Design the plate under the front leg at the outlet end of a machine bed.

- Datum: the leg's middle, x toward the outlet, y toward the machine's middle.
- Above it stands a hollow leg, 260 mm along x and 140 mm along y, welded on.
- Below it is a levelling foot with an M30 stud at x 75, y 0. It carries about 6 kN.
- A separate table docks here. Its tie bar is 10 mm thick and spans x 165 to 245, with its underside level with this plate's top. A shoulder screw at x 205, y 35 locates it: shoulder 16 x 20 mm, thread M12 x 18.
- The table's post fills x 155 to 255, y -53 to -13, and must stay clear.
- The table is taken off for transport.
- 200 a year.

One plate can take the foot's thread, close the leg and reach out to the table. It is flame-cut from 30 mm S235, which gives the M30 stud a thread one diameter long.

- The main part is 276 x 156 mm, 8 mm larger than the leg all round, which leaves a ledge for the weld.
- A tongue runs out to x 245 under the tie bar. It takes only the half from y 0 to 78, so it passes the table's post with 13 mm to spare.
- The shoulder screw's seat is 16 mm in diameter and 10.5 mm deep. The 20 mm shoulder goes through the 10 mm bar and keeps 0.5 mm free at the bottom. The M12 thread below goes right through.
- This seat locates the table, so it is bored only after the bed is welded and stress-relieved.
- All corners have a radius of 8 mm.

The model, in build123d:

```python
"""End foot plate."""

from build123d import *

def both(half, middle=0):
    return (middle - half, middle + half)


def grid(xs, ys, zs=0):
    xs, ys, zs = [v if isinstance(v, (list, tuple)) else [v] for v in (xs, ys, zs)]
    return [(x, y, z) for x in xs for y in ys for z in zs]


STATION_X = 8175  # the table's datum, along the machine
BED_X = (150, 8155)
BED_Y = 445
END_LEG = (260, 140, 6)
END_LEG_X = BED_X[1] - END_LEG[0] / 2
END_FOOT = 75
FOOT_Z = 138
FOOT_T = 30
FOOT_RIM = 8
FOOT_STUD = 30
LEG_Z = FOOT_Z + FOOT_T
DOCK_X, DOCK_T = (15, 95), 10  # the table's tie bar, from STATION_X; it lies on the tongues of the bed's two end foot plates
DOCK_SHOULDER = (16, 20)
DOCK_THREAD = (12, 18)
DOCK_HOLES, DOCK_SEAT = grid(sum(DOCK_X) / 2, both(410), LEG_Z + DOCK_T), DOCK_SHOULDER[1] - DOCK_T + 0.5
CUT = Mode.SUBTRACT
LOW = (Align.CENTER, Align.CENTER, Align.MIN)


def disc(diameter, z0, z1, at=((0, 0),), mode=Mode.ADD):
    """A cylinder from z0 to z1 at each place."""
    with Locations(*at), Locations((0, 0, min(z0, z1))):
        Cylinder(diameter / 2, abs(z1 - z0), align=LOW, mode=mode)


def bore(diameter, z0, z1, at=((0, 0),)):
    disc(diameter, z0, z1, at, CUT)


def prism(sketch, axis, start, end, mode=Mode.ADD):
    """Extrudes a sketch in (y, z) along X, in (x, z) along Y, or in (x, y) along Z."""
    low, high = sorted((start, end))
    plane = {"X": Plane.YZ.offset(low), "Y": Plane.XZ.offset(-high), "Z": Plane.XY.offset(low)}[axis]
    extrude(plane * sketch, high - low, dir=plane.z_dir, mode=mode)


def outline(corners):
    """A polygon of (u, v) or (u, v, radius)."""
    with BuildSketch() as sketch:
        Polygon(*[c[:2] for c in corners], align=None)
        for corner in corners:
            if len(corner) > 2:
                fillet(sketch.vertices().sort_by_distance((*corner[:2], 0))[0], corner[2])
    return sketch.sketch


def dock_seat(side):
    """On top of the front (-1) or the rear (1) end foot plate."""
    x, y, _ = DOCK_HOLES[side > 0]
    return (STATION_X + x - END_LEG_X, y - side * BED_Y, FOOT_T)


(left, right), (near, far), tip = both(END_LEG[0] / 2 + FOOT_RIM), both(END_LEG[1] / 2 + FOOT_RIM), STATION_X + DOCK_X[1] - END_LEG_X
corners = [(left, near), (right, near), (right, 0), (tip, 0), (tip, far), (left, far)]
with BuildPart() as plate:
    prism(outline([(*corner, FOOT_RIM) for corner in corners]), "Z", 0, FOOT_T)
    bore(FOOT_STUD, 0, FOOT_T, [(END_FOOT, 0)])
    bore(DOCK_THREAD[0], -FOOT_T, 0, [dock_seat(-1)])
    bore(DOCK_SHOULDER[0], -DOCK_SEAT, 0, [dock_seat(-1)])

result = plate.part
```
